In a pallet truck's pump, a chain from the hand control must push a valve pin. Design the lever between them.

Its pivot is a 6 mm coiled spring pin, up to 6.5 mm when free, across an 11 mm wide slot in the pump body. The valve pin lies 14 mm below the pivot and moves horizontally inward; its end is 8.5 mm in from the pivot. It needs 2.3 mm of travel before the valve opens, and up to 700 N. Its rest position varies from pump to pump, so it must be adjustable.

The chain, of 2 mm wire, comes straight down, 45 mm inward of the pivot, from a guide 95 mm above the pivot, and is drawn up 8.2 mm. To reach it, the lever passes through an opening in the body's wall, 17 to 27 mm inward; the opening is 24 mm wide and its floor is 29 mm above the pivot.

Indoor use; 1,000 a year.

The lever has to go up, then in through the opening, and push below its pivot. That is a flat shape, so it is laser cut from 10 mm S355, tumbled and powder coated. In the 11 mm slot this leaves room for the coat and free movement.

The chain's pin is 42 mm inward of the pivot and 35 mm up; the valve pin is 14 mm down. Drawing the chain 8.2 mm turns the lever 15.7°, which moves the valve pin about 14 x sin 15.7° = 3.8 mm, more than the 2.3 mm needed. As the arm rises and the chain slants, the chain's lever shrinks from 40 mm to 28 mm where the valve opens. That is about 2 to 1, so 700 N takes about 350 N in the chain. The arm's root then sees about 54 MPa.

The arm's underside is 31 mm up, 2 mm over the opening's floor. Its tip has a 4 mm slot for the last link and a 3 mm cross hole for its pin. An M5 thread through the lower end takes the adjusting screw. The pivot hole is 6.5 mm, so the spring pin can't bind. It is plugged during coating, as are the thread and the cross hole: a coat of 0.08 mm would leave only 6.34 mm.

The model, in CadQuery:

```python
"""Lever plate."""

import cadquery as cq

plate_t = 10
valve_z = 18
trip_z = 32
trip_top = 75
chain_eye = (42, 35)
link_slot = 4
link_l = 13
lever_bore = 6.5  # the lever rocks on a coiled 6 mm spring pin, which is 6.25 to 6.5 when free
tap, tap_depth = 5, 17

low, tip, top = valve_z - trip_z - 8, chain_eye[0] + 6, trip_top - trip_z

# corners (x, y, radius)
corners = [
    (-10, low, 4), (5, low, 4), (5, -9, 6), (8, 0, 10), (5, 12, 6), (5, top - 12, 5),
    (tip, chain_eye[1] - 4, 1), (tip, chain_eye[1] + 4, 1),
    (tip - 15, chain_eye[1] + 4, 0), (10, top, 0), (-10, top, 10)]

part = (
    cq.Workplane("XY")
    .polyline([(x, y) for x, y, r in corners]).close()
    .moveTo(0, 0).circle(lever_bore / 2)
    .moveTo(*chain_eye).circle(3 / 2)
    .extrude(plate_t)
)
for x, y, r in corners:
    if r:
        part = part.edges(cq.selectors.NearestToPointSelector((x, y, plate_t / 2))).fillet(r)

tapped_hole = (
    cq.Workplane("YZ", origin=(-10, valve_z - trip_z, plate_t / 2))
    .circle(tap / 2)
    .extrude(tap_depth)
)

# takes the chain's last link
link = (
    cq.Workplane("XZ")
    .center(tip, plate_t / 2)
    .slot2D(2 * link_l, link_slot)
    .extrude(-top)
)

result = part.cut(tapped_hole).cut(link)
```
